- Holds two 2.4 GHz aerials upright on the mast of an outdoor robot, under its signal lamp.
- Mast: 16 mm tube with an M16 × 1.5 thread, the datum axis. The part sits on the thread and needs no support from below.
- Above it, a collar of 20 mm outside diameter is jammed down on the part by the lamp.
- Aerials: up to 28 g each, 200 mm tall, one on each side. Each has a 6 mm threaded stub 16 mm long; the nut below is 3.2 mm high and 10 mm across flats, and the lead's plug needs another 4 mm of stub.
- The aerials should stand at least one wavelength apart, 125 mm.
- Rain, sun, salt.
- 5 a year.

One flat bar does it, laser-cut from 6061 and tapped M16 × 1.5 in a jig. Threading the bar itself saves a nut, and the lamp's collar then locks it at any angle.

The thickness is a compromise. The mast thread wants length, but the aerials' stubs are only 16 mm long. At 8 mm the bar has five turns on the mast and leaves 8 mm of stub, enough for the 3.2 mm nut and the plug.

The aerials' holes are 6.5 mm wide and 134 mm apart, just over the wavelength, in a bar 156 mm long. Its arms are 13 mm wide, so the nuts seat fully. In the middle it widens to a 26 mm disc, which leaves 5 mm of metal round the thread and a full seat for the collar. Black powder coat protects it, with the thread masked.

CAD program (FreeCAD, mm):

```python
"""Aerial bar. It is screwed onto the mast."""

import FreeCAD as App
import Part
from FreeCAD import Vector

MAST_D = 16
AERIAL_X = 67
AERIAL_BAR = 156
AERIAL_BAR_W = 13
AERIAL_BAR_T = 8
AERIAL_BOSS = 26
AERIAL_HOLE = 6.5

bar = Part.makeBox(AERIAL_BAR, AERIAL_BAR_W, AERIAL_BAR_T,
                   Vector(-AERIAL_BAR / 2, -AERIAL_BAR_W / 2, 0))
corners = [e for e in bar.Edges if e.BoundBox.ZLength > AERIAL_BAR_T / 2]
bar = bar.makeFillet(3, corners)
bar = bar.fuse(Part.makeCylinder(AERIAL_BOSS / 2, AERIAL_BAR_T)).removeSplitter()

bar = bar.cut(Part.makeCylinder(MAST_D / 2, AERIAL_BAR_T + 2, Vector(0, 0, -1)))
for x in (-AERIAL_X, AERIAL_X):
    bar = bar.cut(Part.makeCylinder(AERIAL_HOLE / 2, AERIAL_BAR_T + 2, Vector(x, 0, -1)))

result = bar
Part.show(result)
```
